- Job: the near flank of a pallet stacker's chassis. It closes the battery bay and helps to hold the lift mast upright.
- Datum: x to the rear, z up from the floor, in mm.
- Front wall at x = 283 to 293; bulkhead at x = 562 to 570; a horizontal plate with its top at z = 215 meets it from x = 632 to 822.
- The battery leaves sideways: x = 322 to 546, z = 125 to 615. Its door covers x = 305 to 558 and z = 126 to 766, stepping in to x = 534 above z = 620. Two M8 screws hold the door at (470, 792) and (525, 792).
- A cabinet post lies outside: M10 at (603, 654), (603, 696) and, from inside, (622, 820).
- A cable bundle crosses at about (579, 777).
- Load: 15.6 kN forward pull near z = 735, shared with an inner stay, 10 mm thick, which joins front wall and bulkhead at z = 624 to 722.
- Hands touch its edges. 300 a year.

The plate has to be a frame round a large hole and still pass the mast's pull. I cut it from 10 mm S355 by laser, which gives outline and door opening in one go.

The opening follows the door with 1.5 mm all round. The narrowest band above it is about 54 mm high, so even the whole 15.6 kN gives 15,600 / (54 x 10) = 29 MPa in tension. Only about 20 mm remains ahead of the opening, so the front wall must stiffen that edge.

The strip behind the opening is worse off, as it takes the pull down and bends. It is 97 mm wide for some 340 mm, from the stay at z = 624 to z = 282, where the plate widens. Band and stay keep its head from turning, so the moment is about 15,600 x 340 / 2 = 2,650,000 N mm, and the stress 2,650,000 / (10 x 97² / 6) = 169 MPa, under half the yield of S355. With its head free to turn it would reach 15,600 x (735 - 282) / 15,700 = 450 MPa and yield, so the plate must not bear the mast before the stay is welded in.

Below z = 215 the strip is only 72 mm wide, down to the foot of the opening at z = 125. With the head held, the moment at z = 215 is 15,600 x (453 - 215) = 3,700,000 N mm. Alone, the strip would reach 3,700,000 / (10 x 72² / 6) = 430 MPa there and yield, so the bulkhead and the horizontal plate must take a good part of it. How much they take is still open, and must be calculated on the whole welded chassis before the plate is made.

The two lower post holes are tapped M10. The upper one is an 11 mm clearance hole, since its screw comes from inside. The door screws get 9 mm holes. A 42 x 24 mm slot passes the cables. Outline and opening are broken by 0.5 mm on both faces for the hands that reach in. The cable slot is broken by 0.5 mm on both faces too, as square laser-cut edges can chafe the cables.

The part in build123d (millimetres):

```python
"""Side plate."""

import math
from build123d import *

SIDES = (-1, 1)
NEAR = (0, -1, 0)
CLEARANCE = {3: 3.4, 4: 4.5, 5: 5.5, 6: 6.6, 8: 9, 10: 11, 12: 13.5, 16: 17.5, 24: 25}
GROUND = 26  # clearance under chassis and forks
EDGE_BREAK = 0.5
SIDE_T = 10
WALL_X = 283
CASTER_Z, CASTER_T = 205, 10
CASTER_TOP = CASTER_Z + CASTER_T
SIDE_EDGE = [(WALL_X, GROUND), (632, GROUND), (632, CASTER_TOP), (822, CASTER_TOP), (822, 234), (657, 282, 60), (657, 630), (645, 630), (645, 858), (480, 852, 900), (WALL_X, 812, 25)]
DOOR_EDGE = [(305, 126, 6), (558, 126, 6), (558, 620, 6), (534, 620, 6), (534, 766, 6), (305, 760, 6)]
DOOR_GAP = 1.5
DOOR_SCREWS = [(470, 792), (525, 792)]
POST_BOLTS = [(603, 654), (603, 696)]
POST_TOP_BOLT = (622, 820)
HARNESS_X = 603
HARNESS_Z = 777
HARNESS_W = 24
CHARGE_AT = (430, 75)


def side(y):
    """Sketch plane of X and Z; it looks toward -Y."""
    return Plane.XZ.offset(-y)


def winding(corners):
    return math.copysign(1, sum(a[0] * b[1] - a[1] * b[0] for a, b in zip(corners, corners[1:] + corners[:1])))


def outline(corners):
    """A sketch through corners (u, v) or (u, v, radius)."""
    with BuildSketch() as sketch:
        Polygon(*[c[:2] for c in corners[:: int(winding(corners))]], align=None)
        for u, v, radius in (c for c in corners if len(c) > 2 and c[2]):
            fillet(sketch.vertices().sort_by_distance((u, v))[0], radius)
    return sketch.sketch


def slot(a, b, width):
    with BuildSketch() as sketch:
        SlotCenterPoint(((a[0] + b[0]) / 2, (a[1] + b[1]) / 2), b, width)
    return sketch.sketch


def shifted(a, b, c, by):
    """Corner b of the path a, b, c, moved to the left; its radius follows."""
    p, q = ((Vector(*n[:2]) - Vector(*m[:2])).normalized() for m, n in ((a or b, b if a else c), (b if c else a, c or b)))
    at = Vector(*b[:2]) + Vector(-p.Y - q.Y, p.X + q.X) * (by / (1 + p.dot(q)))
    return (at.X, at.Y, *[radius - by * math.copysign(1, p.cross(q).Z) for radius in b[2:]])


def inset(corners, by):
    return [shifted(a, b, c, by * winding(corners)) for a, b, c in zip(corners[-1:] + corners, corners, corners[1:] + corners[:1])]


def at_y(points, y):
    return [(x, y, z) for x, z in points]


def aim(points, way):
    """A place at each point, with its Z axis along the way."""
    return [Plane(point, z_dir=way).location for point in points]


def holes(points, way, diameter, depth):
    """Holes into the face that looks along the way."""
    with Locations(*aim(points, way)):
        Cylinder(diameter / 2, depth, align=(Align.CENTER, Align.CENTER, Align.MAX), mode=Mode.SUBTRACT)


def break_edges(plate, axis, size):
    """A chamfer round both faces of a plate that lies across the axis; a blank has none."""
    if size:
        faces = plate.faces().sort_by(axis)
        chamfer(faces[0].edges() + faces[-1].edges(), size)


charging = False
edge = EDGE_BREAK

with BuildPart() as part:
    extrude(side(0) * outline(SIDE_EDGE), SIDE_T / 2, both=True)
    extrude(side(0) * outline(inset(DOOR_EDGE, -DOOR_GAP)), SIDE_T, both=True, mode=Mode.SUBTRACT)
    extrude(side(0) * slot((HARNESS_X - 33, HARNESS_Z), (HARNESS_X - 15, HARNESS_Z), HARNESS_W), SIDE_T, both=True, mode=Mode.SUBTRACT)
    break_edges(part, Axis.Y, edge)  # the cable slot's edges too
    holes(at_y(DOOR_SCREWS, -SIDE_T), NEAR, CLEARANCE[8], 2 * SIDE_T)
    holes(at_y([POST_TOP_BOLT], -SIDE_T), NEAR, CLEARANCE[10], 2 * SIDE_T)
    holes(at_y(POST_BOLTS, -SIDE_T), NEAR, 10, 2 * SIDE_T)
    if charging:
        holes(at_y([(CHARGE_AT[0] + s * 70, CHARGE_AT[1]) for s in SIDES], -SIDE_T), NEAR, 6, 2 * SIDE_T)
        holes(at_y([CHARGE_AT], -SIDE_T), NEAR, 36, 2 * SIDE_T)

result = part.part
```
